- A friction pad in the lock of a tripod leg. A metal plate presses it against a tube to stop the leg sliding.
- Tube: 16 mm anodised aluminium. Its axis is the datum.
- Plate: a flat seat 10 mm behind the axis, 26.5 mm long along the tube. Across the tube it runs from 9 mm on the bolt's side to 2 mm on the far side.
- In the seat is a recess 19.5 mm long and 1.6 mm deep, from 6 to 0.5 mm on the bolt's side of the axis.
- Press: 600 N. Each tube must hold 300 N along its length, with help from the nylon sleeve on its other side.
- Wet, sandy conditions.
- Two per lock, 12,000 a year; one shape has to fit both ends of the plate.

To hold 300 N with a 600 N press, the friction coefficients of pad and sleeve must add up to 0.5. Nylon on anodised aluminium won't give much of that, so the pad is moulded in TPU, which grips and stands up to water and grit.

Its face is hollowed to the tube's 8 mm radius. The contact is about 7.5 x 25 mm, so 600 N presses with about 3.2 MPa. Under the tube the pad is 2.3 mm thick and the gap is 2 mm, so it is squeezed by 0.3 mm and beds in.

A key 1.5 mm deep on the back drops into the plate's recess, and the pad is bonded there. The key takes the drag along the tube, so the bond doesn't work alone. The pad is symmetrical along the tube: turned half round, it fits the other end.

CAD program (OpenSCAD, mm):

```openscad
/*
Brake shoe. Keyed into the plate's end, and drawn into the tube by its squeeze.

The origin is on the bolt's axis, level with the tube's axis, which runs along y at x = 52.
z points from the plate to the tube.
*/

$fn = 96;

CORE_DRAFT = 2;
TUBE_D = 16;
OUTER_X = 52;
PLATE_L = 108;
PLATE_W = 26.5;
SHOE_X = 45;
SHOE_SEAT = 10;
SHOE_KEY = 1.5;
SHOE_SQUEEZE = 0.3;

eps = 0.01;

// A drafted block from x0 to x1, narrowing upwards from z = 0. Its root reaches below that.
module span(x0, x1, width, radius, height, taper, root = 0) {
    hull()
        for (x = [x0 + radius, x1 - radius], y = [-1, 1] * (width / 2 - radius))
            translate([x, y, -root])
                cylinder(
                    h = height + root,
                    r1 = radius + root * tan(taper),
                    r2 = radius - height * tan(taper)
                );
}

module shoe() {
    translate([0, 0, -SHOE_SEAT])
        span(SHOE_X, PLATE_L / 2, PLATE_W - 1.5, 1, 4.5, CORE_DRAFT);
}

module key() {
    translate([0, 0, -SHOE_SEAT])
        mirror([0, 0, 1])
            span(SHOE_X + 1.1, PLATE_L / 2 - 2.6, PLATE_W - 7.2, 1,
                 SHOE_KEY, 2 * CORE_DRAFT, root = eps);
}

module tube() {
    translate([OUTER_X, 0, SHOE_SQUEEZE])
        rotate([90, 0, 0])
            cylinder(h = PLATE_W, d = TUBE_D, center = true, $fn = 192);
}

difference() {
    union() {
        shoe();
        key();
    }
    tube();
}
```
